- Separates a 240 V winding, which can sit at 480 V supply potential, from the 120 V winding outside it.
- The winding beneath is 74.5 mm wide and 120.5 mm long over its bowed ends. The bows have 110.2 mm radius, the corners 7.3 mm.
- Both windings have turns 70 mm high, centred on the same mid-height.
- Test: 2.5 kV between them for one minute. Distance over surfaces: 8 mm at least.
- The outer winding is solid 10 AWG wire, pulled tight over this part.
- Room: 84.7 mm high between the liners of the core window, and 0.6 mm thick, because the window is nearly full.
- Insulation class 105; 5,000 a year.

With only 0.6 mm to spend, a separate moulded sleeve is out: it would need play to slide on. I wind paper and film straight over the finished winding, on the same machine. It follows the bows and corners exactly and leaves no slack for the heavy wire to crush.

The wall is 0.5 mm. At 2.5 kV that is 5 kV/mm through the layers. The film covers pinholes in the paper, and the paper lets varnish soak in. The test must still confirm it.

Its height matters as much as its wall, because a discharge would sooner creep round the edge than go through. At 84 mm it stands 7 mm past the turns at both ends, so the way round is 7 + 0.5 + 7 = 14.5 mm.

Winding tension holds it down on the bows and corners. The long sides are straight for 97 mm, and there tension only draws it flat, until the heavy wire and the varnish hold it. The loose end of the last turn is taped down on a bowed end, outside the core window, where the tape takes none of the 0.6 mm.

CAD program (OpenSCAD, mm):

```openscad
// Inner barrier.

$fn = 360;

FRONT = -1;
BACK = 1;
COIL_H = 84;
BOW_CENTRE = 50;
PAPER = 0.15;
TUBE_WALL = 1.5;
BARRIER_T = 0.5;
ENAMEL = 0.12;

// Contours are [half width, bow radius, corner radius]
EVEN = [1, 1, 1];   // how a contour grows under paper
LAY = [1, 1, 0.7];  // and under wire
BORE = [29, 102, 1];  // inside of the winding tube: 0.85 wider than the core's middle leg, and at the corners 0.7 longer than its stack of sheets
TUBE = BORE + EVEN * TUBE_WALL;

PRIMARY_LAYERS = 4;
PRIMARY_WIRE = 1.45;  // AWG 15

layer = LAY * (PRIMARY_WIRE + ENAMEL);
pitch = layer + EVEN * PAPER;

inner = TUBE + pitch * (PRIMARY_LAYERS - 1) + layer;
outer = inner + EVEN * BARRIER_T;
height = COIL_H;

module contour(size) {
    corner = size[2];
    half = size[0] - corner;
    bow = size[1] - corner;

    // The core of the contour, grown by the corner radius
    offset(r = corner)
        intersection() {
            square([2 * half, 2 * bow], center = true);
            translate([0, FRONT * BOW_CENTRE]) circle(r = bow);
            translate([0, BACK * BOW_CENTRE]) circle(r = bow);
        }
}

linear_extrude(height = height, center = true)
    difference() {
        contour(outer);
        contour(inner);
    }
```
